Last gear and output shaft of a servo, in one part if you can. Datum: its axis, z 0 at the lower bearing's underside, mm.

Bearings are 6×10×2.5: the lower, z 0 to 2.5, has its inner ring on a fixed spigot; the upper, z 10.2 to 12.7, has its outer ring in the cover. The driving pinion is 11.4 away: 10 teeth, module 0.6, 25°, shift 0.25, teeth from z 1.55 to 6.45; we need 2.8 to 1. Above it a 15.4 mm wheel on the same axis starts at z 6.45.

The horn needs 25 V teeth, 5.95 over the tips, ending at z 18.6, and an M3 screw. From below, an oblong key 5×3.2×2.5 sits at z 2.8, its length pointing at the pinion at mid-travel. A knurled 2 mm stop pin stands at radius 6.3, opposite the pinion at mid-travel, up to z 8.7.

Peak 1.7 N m, 68 N sideways at the horn, ±110° travel. 100,000 a year.

Brass C360 turns, hobs and broaches cleanly, so wheel, shaft and serration can be one piece with no joint to slip. It is turned in two set-ups, then hobbed.

The wheel has 28 teeth, 17.7 mm over the tips and 4.35 mm wide. A 14 mm skirt under it holds the lower bearing in a 9.99 mm press seat. The skirt is smaller than the 15 mm tooth roots, so the hob runs out freely.

The hub is 6.8 mm, which clears the wheel beside it by 0.3 mm and bears on the upper bearing's inner ring alone. The 5.99 mm journal slips into that ring.

The neck under the serration is 5 mm, drilled for the M3 screw: 16 x 1700 x 5 / (π x 544) = 80 MPa in shear.

The stop pin's blind hole leaves only 0.2 mm to the root circle, so it lies behind a tooth that never meshes within the travel.

The part in build123d (millimetres):

```python
"""Output gear."""

import math
from collections import namedtuple
from build123d import *

LEAD_IN = 0.3
LAST_CENTRES = 11.4
STAGE_4 = (0.6, 10, 28, 0.25, 25, LAST_CENTRES, 0.025, 0.025)
END_PLAY = 0.2  # of each shaft; wheels that overlap still clear each other by 0.25 when it is used up
SKIRT_Z, SKIRT_D, WHEEL_4_Z, WHEEL_4_T = 25.2, 14.0, 26.75, 4.35  # the skirt holds the lower bearing, below the mesh
BEARING = (6, 10, 2.5)
UPPER_BEARING_Z = 35.4
JOURNAL_D = 5.99
RECESS_D = 9.99
HUB_D, RELIEF_D, RELIEF_H = 6.8, 8.6, 0.3  # each shoulder bears on one ring only
SPLINE_D, SPLINE_ROOT, SPLINE_TEETH, SPLINE_ANGLE, SPLINE_LAND = 5.95, 5.4, 25, 90, 0.08  # V serration of the 25T standard servo horn
SPLINE_TOP, SPLINE_L, SPLINE_CHAMFER, NECK_D, NECK_L = 43.8, 3.3, 0.3, 5.0, 1.1
HORN_SCREW, HORN_THREAD, HORN_DRILL, HORN_DRILL_L, HORN_CHAMFER = 3.0, 5.0, 2.5, 7.0, 0.15  # M3 horn screw
KEY_L = 5.0
KEY_W = 3.2
KEY_H = 2.5
STOP_PIN_HOLE = 2.0
STOP_PIN_DEPTH = 3.2
STOP_PIN_R = 6.3
SINK_ANGLE = 118
DOWN = (Align.CENTER, Align.CENTER, Align.MAX)
Gear = namedtuple("Gear", "module teeth shift angle thinning topping")


def involute(angle):
    return math.tan(angle) - angle


def wheel_of(stage):
    """Its profile shift is what the centres leave over."""
    module, pinion_teeth, teeth, pinion_shift, angle, centres, _, thinning = stage
    cut, mean = math.radians(angle), (pinion_teeth + teeth) / 2
    working = math.acos(module * mean * math.cos(cut) / centres)
    shift = mean * (involute(working) - involute(cut)) / math.tan(cut) - pinion_shift
    return Gear(module, teeth, round(shift, 2), angle, thinning, 0)


def tip_d(gear):
    return gear.module * (gear.teeth + 2 + 2 * gear.shift) - gear.topping


def root_d(gear):
    return gear.module * (gear.teeth - 2.5 + 2 * gear.shift)


def polar(radius, degrees):
    return radius * math.cos(math.radians(degrees)), radius * math.sin(math.radians(degrees))


def half_tooth(gear, radius):
    """Half the angle that an involute tooth fills at that radius, in degrees."""
    angle, pitch_r = math.radians(gear.angle), gear.module * gear.teeth / 2
    thickness = gear.module * (math.pi / 2 + 2 * gear.shift * math.tan(angle)) - gear.thinning
    roll = math.acos(min(1, pitch_r * math.cos(angle) / radius))
    return math.degrees(thickness / (2 * pitch_r) + involute(angle) - involute(roll))


def tooth_gaps(gear):
    """What the hob takes from a gear's blank: a ring with the teeth left out, whose roots are round. A tooth points along +x."""
    root, tip, pitch = root_d(gear) / 2, tip_d(gear) / 2 + 0.005, 360 / gear.teeth
    low = root + 0.2 * gear.module
    start = max(low, gear.module * gear.teeth / 2 * math.cos(math.radians(gear.angle)))
    flank = [(r, half_tooth(gear, r)) for r in (start + (tip - start) * (k / 5) ** 1.5 for k in range(6))]
    foot = flank[0][1]
    with BuildLine(mode=Mode.PRIVATE) as tooth:
        for side in (-1, 1):
            Spline(*[polar(r, side * a) for r, a in flank])
        Line(polar(tip, -flank[-1][1]), polar(tip, flank[-1][1]))
        ThreePointArc(polar(start, foot), polar(root, pitch / 2), polar(start, pitch - foot))
    outline = Wire([edge.rotate(Axis.Z, k * pitch) for k in range(gear.teeth) for edge in tooth.edges()])
    return Face(Wire.make_circle(tip + gear.module), [outline])


def stub_sink(stub_d):
    """The countersink that leads the stop pin into its hole: its radius, and the depth of its point."""
    radius = stub_d / 2 + 0.05
    return radius, radius / math.tan(math.radians(SINK_ANGLE / 2))


def section(*points):
    """Half the section of a round piece, from (radius, z) corners."""
    with BuildSketch(Plane.XZ) as half:
        Polygon(*points, align=None)
    return half.sketch


def level(z):
    return Plane.XY.offset(z)


def output_profile():
    """Outside of the output gear's blank, (radius, z) from the skirt's underside to the spline's end: the skirt, the wheel, the shaft, the neck and the spline."""
    wheel_r, spline_r, under, top = tip_d(wheel_of(STAGE_4)) / 2, SPLINE_D / 2, WHEEL_4_Z - SKIRT_Z, SPLINE_TOP - SKIRT_Z
    face, shoulder, neck = under + WHEEL_4_T, UPPER_BEARING_Z - END_PLAY - SKIRT_Z, top - SPLINE_L
    return (
        [(SKIRT_D / 2 - 0.2, 0), (SKIRT_D / 2, 0.2), (SKIRT_D / 2, under), (wheel_r - 0.2, under), (wheel_r, under + 0.2)],
        [(wheel_r, face - 0.2), (wheel_r - 0.2, face)],
        [(HUB_D / 2, face), (HUB_D / 2, shoulder), (JOURNAL_D / 2, shoulder), (JOURNAL_D / 2, neck - NECK_L - 0.5)],
        [(NECK_D / 2, neck - NECK_L), (NECK_D / 2, neck), (spline_r - SPLINE_CHAMFER, neck)],
        [(spline_r, neck + SPLINE_CHAMFER), (spline_r, top - SPLINE_CHAMFER), (spline_r - SPLINE_CHAMFER, top)],
    )


def spline_points():
    """The serration's outline, four corners to a groove; the flanks run on a little past the tips."""
    root, depth = SPLINE_ROOT / 2, (SPLINE_D - SPLINE_ROOT) / 2 + 0.01
    mouth = SPLINE_LAND / 2 + depth * math.tan(math.radians(SPLINE_ANGLE / 2))
    groove = [Vector(root + depth, -mouth), Vector(root, -SPLINE_LAND / 2), Vector(root, SPLINE_LAND / 2), Vector(root + depth, mouth)]
    return [tuple(corner.rotate(Axis.Z, 360 * k / SPLINE_TEETH))[:2] for k in range(SPLINE_TEETH) for corner in groove]


recess_h, top = BEARING[2], SPLINE_TOP - SKIRT_Z
point = HORN_DRILL / 2 / math.tan(math.radians(59))
horn_hole = [(HORN_SCREW / 2 + HORN_CHAMFER, top), (HORN_SCREW / 2, top - HORN_CHAMFER), (HORN_SCREW / 2, top - HORN_THREAD), (HORN_DRILL / 2, top - HORN_THREAD), (HORN_DRILL / 2, top - HORN_DRILL_L), (0, top - HORN_DRILL_L - point)]
recess = [(0, recess_h + RELIEF_H), (RELIEF_D / 2, recess_h + RELIEF_H), (RELIEF_D / 2, recess_h), (RECESS_D / 2, recess_h), (RECESS_D / 2, LEAD_IN), (RECESS_D / 2 + LEAD_IN, 0)]
with BuildPart() as gear:
    revolve(section(*[corner for part in output_profile() for corner in part], *horn_hole, *recess), Axis.Z)
    extrude(tooth_gaps(wheel_of(STAGE_4)).moved(Pos(Z=WHEEL_4_Z - SKIRT_Z)), amount=WHEEL_4_T, mode=Mode.SUBTRACT)
    with BuildSketch(level(top - SPLINE_L)):
        Circle(SPLINE_D)
        Polygon(*spline_points(), align=None, mode=Mode.SUBTRACT)
    extrude(amount=SPLINE_L, mode=Mode.SUBTRACT)
    # Slot for the potentiometer key, and the stop pin's hole, behind a tooth that never meshes
    with BuildSketch(level(recess_h + RELIEF_H)):
        SlotOverall(KEY_L, KEY_W)
    extrude(amount=KEY_H, mode=Mode.SUBTRACT)
    with Locations((-STOP_PIN_R, 0, WHEEL_4_Z + WHEEL_4_T - SKIRT_Z)):
        Cylinder(STOP_PIN_HOLE / 2, STOP_PIN_DEPTH, align=DOWN, mode=Mode.SUBTRACT)
        Cone(0, *stub_sink(STOP_PIN_HOLE + 0.3), align=DOWN, mode=Mode.SUBTRACT)

result = gear.part
```
